In an air vane motor, this piece surrounds the rotor and forms the chambers. Datum: its rear end and the axis of the 32 mm housing bore it slips into. Angles run anticlockwise seen from the front, as the rotor turns.
- Rotor: on the axis, 21.84 mm across and 35.9 mm long, needing 0.05 mm free at each end. It has four vanes 6.2 mm high; half of each must stay in its slot.
- Plates close both ends, clamped with 4.4 kN.
- Air enters through a 5 mm hole in the rear plate, radius 11.5 mm, 0°.
- Exhaust leaves through a notch in the rear plate's rim at 270°, 6.5 mm wide, outward from radius 10.6 mm.
- Locating pins at radius 13.5 mm, 330°, up to 2.4 mm thick, reach in 4 mm at the rear and 10 mm at the front.
- 20,000 rpm, oiled air.

Vanes rub here at 20,000 rpm, so I choose 16MnCr5, case-hardened and ground inside, outside and on both ends. Length is 36 mm.

The 25 mm bore is set 1.5 mm off centre. It comes within 0.08 mm of the rotor at 315°, midway between exhaust and inlet, and seals them from each other. Opposite, the vanes stand out 3.1 mm and keep 3.1 mm in their slots.

The wall is 5 mm thick at 315° and 2 mm opposite; over the rear 26 mm the exhaust relief cuts it to 4.7 mm at 315° and to 1.6 mm at its thinnest. The pin holes lie on the thick side, with about 1.2 mm of metal inside and outside them.

A pocket at the rear end spreads the incoming air along the chamber. Three 3 mm exhaust slots open at about 180°, when a chamber is largest; the 4 mm ribs between them carry the vanes. A relief on the outside leads the exhaust back to the plate's notch.

The part in CadQuery (millimetres):

```python
"""Cylinder. Offset bore, inlet pocket, a pin hole in each end, and exhaust slots that open into a relief on the outside."""

from math import cos, radians, sin
import cadquery as cq

EDGE = 0.3
BODY_D = 40
MOTOR_D = 32
KEY_L = 16
KEY_R = 13.5
KEY_ANGLE = -30
KEY_OUT = 3
KEY_ROOM = 1
KEY_HOLE, KEY_SUNK = 2.6, 4  # the holes clear the locating pins' free size of 2.4; the front pin lies 4 below the front plate's outer face
STACK_D = MOTOR_D - 0.01  # plates and cylinder slip into the housing
CYLINDER_L, CYLINDER_BORE, OFFSET, SEAL_ANGLE = 36, 25, 1.5, -45  # the bore is nearest the rotor at this angle
SCALLOP_D, SCALLOP_R, SCALLOP_L, SCALLOP_ARC = 6, 11, 10, 40  # inlet pocket
VENTS, VENT_PITCH, VENT_W, VENT_FLOOR, VENT_Z = 3, 7, 3, 9.5, 16  # exhaust slots
DUCT_R, DUCT_ARC, DUCT_L, DUCT_ROUND = 14.1, 55, 26, 1  # relief about the bore that leads the exhaust back along the cylinder
REAR_T = 9
FRONT_T = 10
REAR_KEY_DEPTH, FRONT_KEY_DEPTH = KEY_L - KEY_OUT - REAR_T + KEY_ROOM, KEY_L + KEY_SUNK - FRONT_T + KEY_ROOM


def polar(radius, angle):
    return radius * cos(radians(angle)), radius * sin(radians(angle))


BORE_AT, KEY_AT = polar(-OFFSET, SEAL_ANGLE), polar(KEY_R, KEY_ANGLE)
VENT_ANGLE = SEAL_ANGLE - 90

corner, flank = DUCT_R / cos(radians(DUCT_ARC / 2)), polar(MOTOR_D, 90 + DUCT_ARC / 2)
relief = (
    cq.Workplane(cq.Plane(origin=BORE_AT, xDir=polar(1, VENT_ANGLE + DUCT_ARC / 2), normal=(0, 0, 1)))
    .moveTo(*polar(DUCT_R, -DUCT_ARC / 2))
    .threePointArc((DUCT_R, 0), polar(DUCT_R, DUCT_ARC / 2))
    .lineTo(corner + flank[0], flank[1])
    .lineTo(BODY_D, 0)
    .lineTo(corner + flank[0], -flank[1])
    .close()
    .extrude(DUCT_L)
    .faces(">Z")
    .edges()
    .fillet(DUCT_ROUND)
)

bore = cq.Workplane("XY").moveTo(*BORE_AT).circle(CYLINDER_BORE / 2).extrude(CYLINDER_L)
rear_key = cq.Workplane("XY").moveTo(*KEY_AT).circle(KEY_HOLE / 2).extrude(REAR_KEY_DEPTH)
front_key = (
    cq.Workplane("XY")
    .workplane(offset=CYLINDER_L)
    .moveTo(*KEY_AT)
    .circle(KEY_HOLE / 2)
    .extrude(-FRONT_KEY_DEPTH)
)

inner, outer = SCALLOP_R - SCALLOP_D / 2, SCALLOP_R + SCALLOP_D / 2
end = polar(SCALLOP_R, SCALLOP_ARC)
bulge = polar(SCALLOP_D / 2, SCALLOP_ARC + 90)
scallop = (
    cq.Workplane("XY")
    .moveTo(outer, 0)
    .threePointArc(polar(outer, SCALLOP_ARC / 2), polar(outer, SCALLOP_ARC))
    .threePointArc((end[0] + bulge[0], end[1] + bulge[1]), polar(inner, SCALLOP_ARC))
    .threePointArc(polar(inner, SCALLOP_ARC / 2), (inner, 0))
    .threePointArc((SCALLOP_R, -SCALLOP_D / 2), (outer, 0))
    .close()
    .extrude(SCALLOP_L)
)

vents = (
    cq.Workplane(cq.Plane(origin=(*polar(VENT_FLOOR, VENT_ANGLE), VENT_Z), xDir=(0, 0, 1), normal=polar(1, VENT_ANGLE)))
    .rarray(VENT_PITCH, 1, VENTS, 1)
    .rect(VENT_W, MOTOR_D)
    .extrude(MOTOR_D)
)

result = (
    cq.Workplane("XY")
    .circle(STACK_D / 2)
    .extrude(CYLINDER_L)
    .edges("%CIRCLE")
    .chamfer(EDGE)
    .cut(bore)
    .cut(rear_key)
    .cut(front_key)
    .cut(scallop)
    .cut(relief)
    .cut(vents)
)
```
